This part holds a plugged rocket motor in a gimbal ring and tilts with it, 10° each way about an axis along y. From the centre of that axis, with z toward the nozzle, the ring's walls stand at y = ±20 mm and have 4.05 mm holes for M3 screws with 4 × 4 mm shoulders. Ledges in the ring are hollowed to 19 mm radius about the axis. A pushrod's ball is fixed by an M2.5 screw along y, on a face at (0, −28.5, 53) mm, and loads it with up to 23 N. Motor cases are 28.6 to 29 mm in diameter and weigh up to 100 g. They push with 30 N toward −z for a few seconds, get warm, and must not drop out when the nozzle points down. No ejection charge is used. Five tubes cover a year.

The motor pushes one way and only its weight pulls the other, so a ledge takes the thrust and friction does the rest. The tube is 32 mm outside and 79 mm long, with a 29.3 mm bore. Its first 11 mm narrow to 24 mm; this ledge bears on about 200 mm² of the case, 0.15 MPa at 30 N.

Three ribs narrow the bore to 28.5 mm. The 1.35 mm wall springs and grips every case from 28.6 mm up. The grip, and the heat of a fired case on PETG, must be tested.

The pivots sit 7 mm from the closed-in end, where the ledge gives their inserts depth. The rim then swings at 17.3 mm radius and clears the ledges by 1.7 mm.

The rod's post is 10 mm thick and widens at its root to 15 mm along the tube and nearly 18 mm across it, to spread the force over the thin wall. The tube is printed upright, and the pivots' insert seats are drilled in line.

The model, in CadQuery:

```python
"""Motor tube, from the middle of its closed-in end, with z toward the nozzle; the centre of the tilt axis, the brief's datum, lies at z = 7."""

import cadquery as cq

SIDES = (-1, 1)
PIVOT_D = 3
END_PLAY = 0.2
LEAD_IN = 0.4
INSERT_WALL, INSERT_BITE, INSERT_ROOM = 0.5, 0.05, 1.5  # knurled heat-set inserts, with room under them for the melt
LINK_INSERT_L = 6
OPENING_W = 40
BOSS_D = 8
BOSS_END = OPENING_W / 2 - END_PLAY
POST_Z = 53
POST_D = 10
POST_END = -28.5
LINK_D = 2.5
TUBE_D, TUBE_BORE, TUBE_L, TUBE_PIVOT = 32, 29.3, 79, 7  # takes a plugged 29 mm motor, which has no ejection charge
THRUST_RING_BORE, THRUST_RING_H = 24, 11
GRIP_D, GRIP_ZS, GRIP_W, GRIP_RAMP = 28.5, (42, 66), 2, 4  # three ribs, sprung by the thin wall, hold a case of 28.6 to 29 by friction
TUBE_BOSS_D = 11
POST_ROOT_D, POST_ROOT_YS = 18, (13, 21)  # spreads the rod's force over the thin wall


def bore(at, outward, d, depth, lead_in=LEAD_IN):
    """A flat-bottomed hole with a chamfered mouth, to subtract."""
    tool = (
        cq.Workplane("XZ")
        .polyline([(0, 0), (0, -depth), (d / 2, -depth), (d / 2, -lead_in), (d / 2 + lead_in, 0)])
        .close()
        .revolve(360, (0, 0, 0), (0, 1, 0))
    )
    return tool.val().moved(cq.Plane(origin=at, normal=outward).location)


def insert_hole(at, outward, thread_d, length):
    """The seat of a heat-set insert, to subtract."""
    return bore(at, outward, thread_d + 2 * INSERT_WALL - INSERT_BITE, length + INSERT_ROOM, 0.3)


(low, high), wall = GRIP_ZS, TUBE_BORE / 2
rib = (
    cq.Workplane("YZ")
    .polyline([(wall, low), (wall, high), (GRIP_D / 2, high - GRIP_RAMP), (GRIP_D / 2, low + GRIP_RAMP)])
    .close()
    .extrude(GRIP_W / 2, both=True)
)

tube = cq.Workplane("XY").circle(TUBE_D / 2).extrude(TUBE_L).faces("<Z").edges().chamfer(LEAD_IN)
for s in SIDES:
    boss = (
        cq.Workplane("XY", origin=(0, 0, TUBE_PIVOT))
        .polyline([
            (0, s * (TUBE_D / 2 - 1)),
            (TUBE_BOSS_D / 2, s * (TUBE_D / 2 - 1)),
            (BOSS_D / 2 - 0.3, s * BOSS_END),
            (0, s * BOSS_END),
        ])
        .close()
        .revolve(360, (0, 0, 0), (0, 1, 0))
    )
    tube = tube.union(boss)

# post of the pushrod
post = (
    cq.Workplane("XY", origin=(0, 0, TUBE_PIVOT + POST_Z))
    .polyline([
        (0, 0),
        (POST_D / 2, 0),
        (POST_D / 2, -POST_ROOT_YS[0]),
        (POST_ROOT_D / 2, -POST_ROOT_YS[0]),
        (POST_D / 2, -POST_ROOT_YS[1]),
        (POST_D / 2, POST_END),
        (0, POST_END),
    ])
    .close()
    .revolve(360, (0, 0, 0), (0, 1, 0))
)
tube = (
    tube.union(post)
    .cut(cq.Workplane("XY").circle(THRUST_RING_BORE / 2).extrude(TUBE_L))
    .cut(bore((0, 0, TUBE_L), (0, 0, 1), TUBE_BORE, TUBE_L - THRUST_RING_H, 0.3))
)
for angle in (0, 120, 240):
    tube = tube.union(rib.rotate((0, 0, 0), (0, 0, 1), angle))
for s in SIDES:
    tube = tube.cut(insert_hole((0, s * BOSS_END, TUBE_PIVOT), (0, s, 0), PIVOT_D, BOSS_END - THRUST_RING_BORE / 2))
tube = tube.cut(insert_hole((0, POST_END, TUBE_PIVOT + POST_Z), (0, -1, 0), LINK_D, LINK_INSERT_L))

result = tube
```
